- Hood over a floor robot's left wheel and its swinging arm; it also holds down two pivots.
- Datum: floor under the robot's centre; x left, y rearward.
- Chassis well, top at z 44: x 103.5 to 145, y -68.7 to 44, but only to x 129 behind y 28, and with the front outer corner cut off from (130, -68.7) to (145, -63). Screw bosses: (96, -63.5), (152.5, -5), (137, 36).
- Wheel: 70 × 21 at (116.5, 6, 35). Deck above it, the arm's lug and the switch: z 72.6; elsewhere 72, but ahead of y 6 only 65 where it is more than 155 mm from the robot's axis, as over the well's front outer corner.
- Arm pivot: y -49.3, z 44; journals 35.4 mm at x 102 to 104 and 9 mm at x 145 to 147. Swing 28° down, to be stopped at both ends.
- Arm's lug: 25 mm from the pivot, 15° forward of upright with the wheel up, x 126.6 to 130.6, its peg to x 137.8.
- Spring from that peg: 19 N rearward at x 134.3, z 68.2, 78 mm long.
- Roller unit's 6 mm pivot: y 18, z 44, x 101 to 104.
- Lever switch, 12.8 × 6.5, senses the lug near full drop.
- 300,000 yearly.

Height is the problem: the tyre's top is at 70 mm and the deck at 72.6. I give the tyre 0.8 mm of air and the hood a 1.5 mm wall, which ends at 72.3. Only the part over the wheel rises so far. The rest of the roof lies at 64.7, so spring and switch fit on top.

The walls end at z 44, the pivots' height, so half-round notches in them cap the chassis' saddles. Three screws then hold both pivots.

The lug comes up through a slot whose rear edge stops the arm at full drop. A rib under the roof stops it at the top. The spring's rear end hooks on a 4 mm peg, loaded 3.5 mm above its root: 19 × 3.5 / 6.3 = 11 MPa, before the gusset behind it helps.

It is injection moulded in PC-ABS for toughness, with all walls drafted upward so that the core leaves from below.

CAD program (CadQuery, mm):

```python
"""Left wheel box."""

from math import acos, asin, atan2, cos, degrees, hypot, radians, sin
import cadquery as cq


def step(start, length, angle):
    return start[0] + length * cos(radians(angle)), start[1] + length * sin(radians(angle))


WALL = 3
DRAFT, STEEP = 1, 0.6  # usual draft, and that of tall ribs
CLEAR = 3.2
SWITCH_BOSS, SWITCH_PILOT = 4.4, 1.55  # for the switches' 2 x 10 screws
DECK_TOP = 75
DECK_UNDER = DECK_TOP - WALL
SWITCH_HOLES = [(3.25, 0), (-3.25, 0)]
PINION, FIRST, FIRST_PINION, SECOND, SECOND_PINION = (0.5, 12), (0.5, 56), (0.6, 13), (0.6, 49), (0.8, 13)
AXLE_GEAR = (0.8, 38)


def centres(a, b):
    return a[0] * (a[1] + b[1]) / 2


WHEEL_Y = 6
WHEEL_R = 35
FIRST_AT = centres(PINION, FIRST)
SECOND_AT = FIRST_AT + centres(FIRST_PINION, SECOND)
ARM = SECOND_AT + centres(SECOND_PINION, AXLE_GEAR)
ARM_X, PIVOT_Z, ARM_SWING = 128, 44, 28
ARM_SLOPE = degrees(asin((PIVOT_Z - WHEEL_R) / ARM))
PIVOT_Y = WHEEL_Y - ARM * cos(radians(ARM_SLOPE))
JOURNAL_D = 35.4
TRUNNION_D = 9
LUG_R, LUG_LEAN, LUG_ROOT, LUG_TIP, LUG_FACES, PEG_D = 25, 15, 6, 3.2, (-1.4, 2.6), 4
LUG = step((PIVOT_Y, PIVOT_Z), LUG_R, 90 + LUG_LEAN)
SPRING_X = 134.3
SPRING_FITTED = 78
SPRING_WIRE = 0.9
BOX_ROOM = [(103.5, -68.7), (130, -68.7), (145, -63), (145, 28), (129, 28), (129, 44), (103.5, 44)]
BOX_ROOF, BOX_WALL, BOX_SCREWS, DROP_SWITCH = 63.2, 1.5, [(96, -63.5), (152.5, -5), (137, 36)], (122.5, -34.7)
BOX_TOP, BOX_SEAT, BOX_EARS = BOX_ROOF + BOX_WALL, PIVOT_Z + 3, [(104, -67), (145, -5), (130, 29)]
FLOAT_Y = 18
FLOAT_PIN = 6


def outline(points, r, grow=0):
    """A polygon, moved out by grow, with rounded corners."""
    wire = cq.Workplane("XY").polyline(points).close()
    if grow:
        wire = wire.offset2D(grow, "intersection")
    return cq.Sketch().face(wire.val()).vertices().fillet(r).reset()


def belt(a, b, z0, z1, taper=0):
    """A plate bounded by a belt round two circles (x, y, r)."""
    along = degrees(atan2(b[1] - a[1], b[0] - a[0]))
    spread = degrees(acos((a[2] - b[2]) / hypot(b[0] - a[0], b[1] - a[1])))
    return (
        cq.Workplane("XY", origin=(0, 0, z0))
        .moveTo(*step(a, a[2], along + spread))
        .threePointArc(step(a, a[2], along + 180), step(a, a[2], along - spread))
        .lineTo(*step(b, b[2], along - spread))
        .threePointArc(step(b, b[2], along), step(b, b[2], along + spread))
        .close()
        .extrude(z1 - z0, taper=taper)
    )


def block(x0, x1, y0, y1, z0, z1, taper=0):
    """A block from z0 to z1; with a taper it narrows on the way."""
    return (
        cq.Workplane("XY", origin=((x0 + x1) / 2, (y0 + y1) / 2, z0))
        .rect(abs(x1 - x0), abs(y1 - y0))
        .extrude(z1 - z0, taper=taper)
    )


def pins(d, spots, z0, z1, taper=0):
    return cq.Workplane("XY", origin=(0, 0, z0)).pushPoints(spots).circle(d / 2).extrude(z1 - z0, taper=taper)


def sideways(d, spot, x0, x1):
    """A cylinder round the (y, z) spot from x0 to x1."""
    return cq.Workplane("YZ", origin=(x0, 0, 0)).pushPoints([spot]).circle(d / 2).extrude(x1 - x0)


def make_saddles():
    """Room for the left arm's journal and trunnion, and for the roller unit's pin."""
    inner, outer = BOX_ROOM[0][0], BOX_ROOM[2][0]
    return [
        sideways(JOURNAL_D + 0.4, (PIVOT_Y, PIVOT_Z), inner - 2.1, inner + 1.5),
        sideways(FLOAT_PIN + 0.4, (FLOAT_Y, PIVOT_Z), inner - 2.1, inner + 1.5),
        sideways(TRUNNION_D + 0.4, (PIVOT_Y, PIVOT_Z), outer - 2, outer + 4),
    ]


def lug_stop():
    """Where the lug's rear edge crosses the box's roof with the wheel right down."""
    lean = radians(ARM_SWING - LUG_LEAN)
    slant = lean - asin((LUG_ROOT - LUG_TIP) / LUG_R)
    return PIVOT_Y + (LUG_ROOT + (BOX_TOP - PIVOT_Z) * sin(slant)) / cos(slant)


SPRING_PEG = (SPRING_X, LUG[0] + SPRING_FITTED + PEG_D)
DROP_SWITCH_SCREWS = [(DROP_SWITCH[0] + x, DROP_SWITCH[1] + y) for x, y in SWITCH_HOLES]


def make_left_wheel_box():
    """Hood over wheel and arm; its notches cap the saddles of the arm and the roller unit"""
    x0, x1, axle = BOX_ROOM[0][0], BOX_ROOM[4][0], (WHEEL_Y, WHEEL_R)
    base = cq.Workplane("XY", origin=(0, 0, PIVOT_Z))

    part = base.placeSketch(outline(BOX_ROOM, 3.8, 1.8)).extrude(BOX_TOP - PIVOT_Z, taper=STEEP)
    hood = sideways(2 * (WHEEL_R + 0.8 + BOX_WALL), axle, 90, 140)
    part = part.union(hood.intersect(block(x0 - 1.8, x1 + 1.5, -40, 44, PIVOT_Z, DECK_TOP, STEEP)))
    for spot, root in zip(BOX_SCREWS, BOX_EARS):
        part = part.union(belt((*spot, 3.5), (*root, 3.4), PIVOT_Z, BOX_SEAT, STEEP))

    part = part.cut(base.placeSketch(outline(BOX_ROOM, 2)).extrude(BOX_ROOF - PIVOT_Z, taper=STEEP))
    wheel_room = sideways(2 * (WHEEL_R + 0.8), axle, 90, 140)
    part = part.cut(wheel_room.intersect(block(x0, x1 - 0.3, -40, 44, PIVOT_Z, DECK_TOP, STEEP)))
    for saddle in make_saddles():
        part = part.cut(saddle)
    part = part.cut(
        block(ARM_X + LUG_FACES[0] - 0.6, SPRING_X + 4, LUG[0] - LUG_TIP - 0.8, lug_stop(), BOX_ROOF, BOX_TOP)
    )

    return (
        part
        # the arm's upper stop
        .union(block(ARM_X + 2.2, ARM_X + 12, WHEEL_Y + 2.4, WHEEL_Y + 4.4, BOX_ROOF, WHEEL_R + 18.3, DRAFT))
        .union(pins(PEG_D, [SPRING_PEG], BOX_TOP, DECK_UNDER - 0.4, STEEP))
        # the peg's gusset
        .union(
            block(
                SPRING_X - 1.2, SPRING_X + 1.2, SPRING_PEG[1], BOX_ROOM[3][1] + 1.4, BOX_TOP, LUG[1] - SPRING_WIRE, STEEP
            )
        )
        # keeps the spring's hook on the lug's peg
        .union(
            block(SPRING_X + 4.1, SPRING_X + 5.7, LUG[0] - LUG_TIP, lug_stop(), BOX_TOP, LUG[1] + PEG_D / 2, STEEP)
        )
        .union(pins(SWITCH_BOSS, DROP_SWITCH_SCREWS, BOX_ROOF, BOX_TOP - 4.8, STEEP))
        .cut(pins(SWITCH_PILOT, DROP_SWITCH_SCREWS, BOX_TOP, BOX_TOP - 4.8))
        .cut(pins(CLEAR, BOX_SCREWS, PIVOT_Z, BOX_SEAT))
    )


result = make_left_wheel_box()
```
